Body in which a breaker's piston and valve work; 1,000 a year. Datum: rear face, on the piston's axis.

- Piston at the blow: 55.95 mm lands at 89–113 and 141–188, 50 mm waist between, 49.95 mm nose ahead. Stroke 50 mm back; up to 12 mm forward in a blank blow, which oil must brake.
- The front shoulder always has supply oil. A pilot line gets supply at full stroke and drains just before the blow.
- Seal sleeve in the rear: 65 mm diameter to 16, 60 mm to 34; drain at 20.
- Valve unit: 40 mm diameter, 158 long, 57 below the axis. Connections: drain 20, rear chamber 33–90, return 101–118, pilot 130–140, supply at its front end.
- Front head: 68 mm bore, 11 deep.
- Four M16 tie rods at ±33, ±35.
- Two G1/2 ports; 30 L/min, 160 bar peaks.

The piston's edges place the grooves. At full stroke the front land's edge has moved from 188 to 138, so the pilot groove ends at 138. The return groove, 104 to 127, reaches under the waist at the blow and drains the pilot.

Ahead of the supply groove, a pocket is ground to 56.02 mm. The land enters it after 3 mm of overrun and traps oil, with 0.07 mm of play to escape through.

The block is 235 mm long and 96 mm wide, forged in 16MnCr5. The main bore is case hardened and ground against wear, over a tough core. A boss that reaches 92 mm below the axis holds the valve, with 6 mm of wall to the grooves above.

All oilways are straight drillings, closed by 13 plugs, so ordinary machines can make them. The supply way is 12.5 mm, which keeps 30 L/min to about 4 m/s. A 67.9 mm spigot centres the front head.

CAD program (CadQuery, mm):

```python
"""Cylinder."""

import cadquery as cq

CELL_W, CELL_H, EDGE = 96, 100, 1
CYL_X = 340
HEAD_X = 575
CYL_L = HEAD_X - CYL_X
BOSS = 92
ROD = 16
ROD_Y = 33
ROD_Z = 35
DOWEL, DOWEL_Y, DOWEL_Z, DOWEL_PRESS = 8, 16, 41, 0.02
SPIGOT_D = 68
SPIGOT_L = 10
SPIGOT_PLAY = 0.1
LAND_D = 56
NOSE_D = 50
GALLERY_D = 62
LIP_PLAY = 0.4
CUSHION = 12
CUSHION_D = 56.02
FRONT_LAND = (141, 188)
REAR_ROOM, RETURN_ROOM, PILOT_ROOM, SUPPLY_ROOM, DRAIN_ROOM = (34, 56), (104, 127), (132, 138), (147, 191), (209, 215)
SEAL_H, SEAL_W, WIPER_W, NOSE_SEAL, WIPER_AT = 4, 6, 5, 222, 234
SLEEVE_D = 65
SLEEVE_NOSE = 60
VALVE_Z = -57
VALVE_D = 40
VALVE_L = 154
VALVE_FLANGE = 4
END_PLAY = 0.2
SPOOL_END = VALVE_L + VALVE_FLANGE
TAIL_WAY, REAR_WAY, RETURN_WAY, PILOT_WAY, SUPPLY_WAY, DRAIN_WAY = 20, 45, 110, 135, 170, 212  # the drillings up to the piston
WAY_Z = -70
PILOT_D = 6
PLUG = 14
BIG_PLUG = 22
PLUG_PITCH = 1.5
PLUG_L = 12
BIG_PLUG_L = 14
PORT, PORT_Y = 20.955, 29  # G1/2 to ISO 228
X, Y, Z = cq.Vector(1, 0, 0), cq.Vector(0, 1, 0), cq.Vector(0, 0, 1)
ROD_PLACES = [(y, z) for y in (-ROD_Y, ROD_Y) for z in (-ROD_Z, ROD_Z)]
WAY_D = PLUG - PLUG_PITCH


def drill(body, places, way, d, depth, thread=0, tapped=0):
    """Drills and taps a set of equal holes in the body."""
    for place in places:
        body = body.cut(cq.Solid.makeCylinder(d / 2, depth, cq.Vector(*place), way), clean=False)
        if thread:
            body = body.cut(cq.Solid.makeCylinder(thread / 2, tapped, cq.Vector(*place), way), clean=False)
    return body


def turn(profile, z=0):
    """Revolves a profile of (x, diameter) about a line along x."""
    points = [(profile[0][0], 0), *[(x, d / 2) for x, d in profile], (profile[-1][0], 0)]
    return cq.Workplane("XY", origin=(0, 0, z)).polyline(points).close().revolve(360, (0, 0, 0), (1, 0, 0))


def step(d, x0, x1):
    return [(x0, d), (x1, d)]


def dowel_seat(x, y, way):
    """A dowel is tight in the cylinder and free in the head."""
    return "dowel seat", [(x, y, DOWEL_Z)], way, DOWEL - DOWEL_PRESS, 11


def rod_holes(length):
    return [("half the tie rod holes", [(x, y, z) for y, z in ROD_PLACES], way, ROD + 1, length / 2 + 1)
            for x, way in ((0, X), (length, -X))]


def plugged(name, places, way, depth, size=PLUG, length=PLUG_L):
    return name, places, way, size - PLUG_PITCH, depth, size, length + 2.5


CUSHION_END = FRONT_LAND[1] + CUSHION
CYL_BORE = [(0, SLEEVE_D + 1.5), *step(SLEEVE_D, 2, TAIL_WAY + 3), (TAIL_WAY + 3, SLEEVE_NOSE + 2),
            *step(SLEEVE_NOSE, TAIL_WAY + 6, REAR_ROOM[1]), *step(LAND_D, REAR_ROOM[1], SUPPLY_ROOM[0]), *step(GALLERY_D, *SUPPLY_ROOM),
            *step(CUSHION_D, SUPPLY_ROOM[1], CUSHION_END), *step(NOSE_D, CUSHION_END, NOSE_SEAL),
            *step(NOSE_D + LIP_PLAY, NOSE_SEAL, CYL_L + SPIGOT_L)]  # beyond the nose seal the bore stands clear of the piston
GALLERIES = [REAR_ROOM, RETURN_ROOM, PILOT_ROOM]
NOSE_GROOVES = [DRAIN_ROOM, (NOSE_SEAL, NOSE_SEAL + SEAL_W + 1), (WIPER_AT, WIPER_AT + WIPER_W + 1)]
SPIGOT = [*step(SPIGOT_D - SPIGOT_PLAY, CYL_L, CYL_L + SPIGOT_L - 1), (CYL_L + SPIGOT_L, SPIGOT_D - 2)]
VALVE_BORE = [(0, VALVE_D + 2), *step(VALVE_D, 1.7, SPOOL_END + END_PLAY), *step(VALVE_D - 6, SPOOL_END + END_PLAY, SUPPLY_WAY + 12)]
TO_GALLERY, FINE_WAYS = BOSS - GALLERY_D / 2 + 2, [(x, 0, -BOSS) for x in (TAIL_WAY, PILOT_WAY, DRAIN_WAY)]
CYL_HOLES = [
    *rod_holes(CYL_L), dowel_seat(0, DOWEL_Y, X), dowel_seat(CYL_L, -DOWEL_Y, -X),
    plugged("ways to the rear and front chambers", [(x, 0, -BOSS) for x in (REAR_WAY, SUPPLY_WAY)], Z, TO_GALLERY, BIG_PLUG, BIG_PLUG_L),
    plugged("return way, up", [(RETURN_WAY, 0, -BOSS)], Z, TO_GALLERY),
    plugged("mouths of the pilot and drain ways", FINE_WAYS, Z, 17),
    ("pilot and drain ways", FINE_WAYS, Z, PILOT_D, TO_GALLERY + 1),
    ("G1/2 ports", [(RETURN_WAY, y, -BOSS) for y in (-PORT_Y, PORT_Y)], Z, 19, 18.5, PORT, 15.5),
    ("throats of the ports", [(RETURN_WAY, y, -BOSS) for y in (-PORT_Y, PORT_Y)], Z, WAY_D, BOSS + WAY_Z + 4),
    plugged("supply and nose drain, along", [(CYL_L, y, WAY_Z) for y in (-PORT_Y, PORT_Y)], -X, CYL_L - RETURN_WAY - 3),
    plugged("tail drain, along", [(0, PORT_Y, WAY_Z)], X, RETURN_WAY),
    plugged("supply way, across", [(SUPPLY_WAY, -CELL_W / 2, WAY_Z)], Y, CELL_W / 2),
    plugged("return way, across", [(RETURN_WAY, CELL_W / 2, WAY_Z)], -Y, CELL_W / 2),
    plugged("nose drain, across", [(DRAIN_WAY, CELL_W / 2, WAY_Z)], -Y, CELL_W / 2 + 10),
    plugged("tail drain, across", [(TAIL_WAY, CELL_W / 2, WAY_Z)], -Y, CELL_W / 2 - PILOT_D)]

body = (
    cq.Workplane("XY", origin=(0, 0, -BOSS))
    .box(CYL_L, CELL_W, CELL_H / 2 + BOSS, centered=(False, True, False))
    .edges("|X").chamfer(EDGE)
    .union(turn(SPIGOT))
    .cut(turn(CYL_BORE))
)
for d, rooms in ((GALLERY_D, GALLERIES), (NOSE_D + 2 * SEAL_H, NOSE_GROOVES)):
    for room in rooms:
        body = body.cut(turn(step(d, *room)))
body = body.cut(turn(VALVE_BORE, VALVE_Z))
for name, *hole in CYL_HOLES:
    body = drill(body, *hole)

result = body
```
